A short belt conveyor moves single bags inside a baggage vehicle. Between its two rollers the belt needs a bed to slide on.

Origin: midway between the rollers, at the height of their axes; x across, y along the belt, z up.

- Rollers: 80 diameter, at y = ±268.
- Belt: 670 wide; its upper strand's underside runs at z = 40, its lower strand's inner face at z = -40.
- Side plates: inner faces at x = ±356, each with 5.5 holes at y = ±130, z = 15. The M5 screws come from outside, and no tool reaches the inside once the belt is on.
- A 30 mm square stiffener, 700 long, is to fit under the middle, across the belt.
- Load: a bag of 32 kg, dragged across all day.
- 60 a year, indoors but damp.

The bed is a shallow tray turned face down, laser cut and bent from 2.5 mm 5052, a grade that bends well. Anodising gives the belt a hard surface to slide on.

It is 712 mm wide, so its side flanges lie against both side plates, and 444 mm long, which leaves 6 mm to each roller. The bends' 5 mm outer radius leads the belt on without a sharp edge.

The flanges are 50 mm deep. Those at front and rear carry the bag: 314 N spread over 712 mm gives 28 N m, and two flanges of 1.04 cm³ each see 13 MPa. They end at z = -10, 30 mm above the returning belt, and the stiffener fits between the side flanges.

The sheet would hold only three turns of an M5 thread. The side flanges therefore have 6.4 mm holes for clinch nuts, which also suits screws that go in from outside only.

The model, in FreeCAD:

```python
"""Platform bed, drawn upside down: its sliding face lies on z = 0, which is the brief's z = 40, and its flanges rise to z = 50, the brief's z = -10."""

import math
import FreeCAD as App
import Part
from FreeCAD import Vector

ROLLER_R = 40
CHEEK_X = 356
CENTRES = {"platform": 536, "lane": 1726}
BED_T, BED_H, BED_GAP, BED_HOLE_Z = 2.5, 50, 46, 15
BED_HOLES = {"platform": (-130, 130), "lane": (-750, -250, 250, 750)}
EZ = Vector(0, 0, 1)
CLINCH_HOLE = 6.4


def flange(a, b, height, t, r):
    """Bends a flange up from the edge a to b of a plate that lies on z = 0, to the left of that edge."""
    way = b - a
    out = way.cross(EZ).normalize()

    def at(u, v):
        return a + out * u + EZ * v

    def bend(radius):
        s = radius * math.sqrt(0.5)
        return Part.Arc(at(0, r + t - radius), at(s, r + t - s), at(radius, r + t)).toShape()

    section = Part.Wire([
        bend(r + t),
        Part.LineSegment(at(r + t, r + t), at(r + t, height)).toShape(),
        Part.LineSegment(at(r + t, height), at(r, height)).toShape(),
        Part.LineSegment(at(r, height), at(r, r + t)).toShape(),
        bend(r),
        Part.LineSegment(at(0, t), at(0, 0)).toShape(),
    ])
    return Part.Face(section).extrude(way)


def tray(length, width, height, t, r):
    x, y = length / 2 - r - t, width / 2 - r - t
    corners = [Vector(-x, -y, 0), Vector(x, -y, 0), Vector(x, y, 0), Vector(-x, y, 0)]
    plate = Part.makeBox(2 * x, 2 * y, t, corners[0])
    flanges = [flange(a, b, height, t, r) for a, b in zip(corners, corners[1:] + corners[:1])]
    return plate.multiFuse(flanges).removeSplitter()


kind = "platform"

bed = tray(2 * CHEEK_X, CENTRES[kind] - 2 * BED_GAP, BED_H, BED_T, BED_T)
for y in BED_HOLES[kind]:
    start = Vector(-CHEEK_X - 1, y, ROLLER_R - BED_HOLE_Z)
    bed = bed.cut(Part.makeCylinder(CLINCH_HOLE / 2, 2 * CHEEK_X + 2, start, Vector(1, 0, 0)))

result = bed
Part.show(result)
```
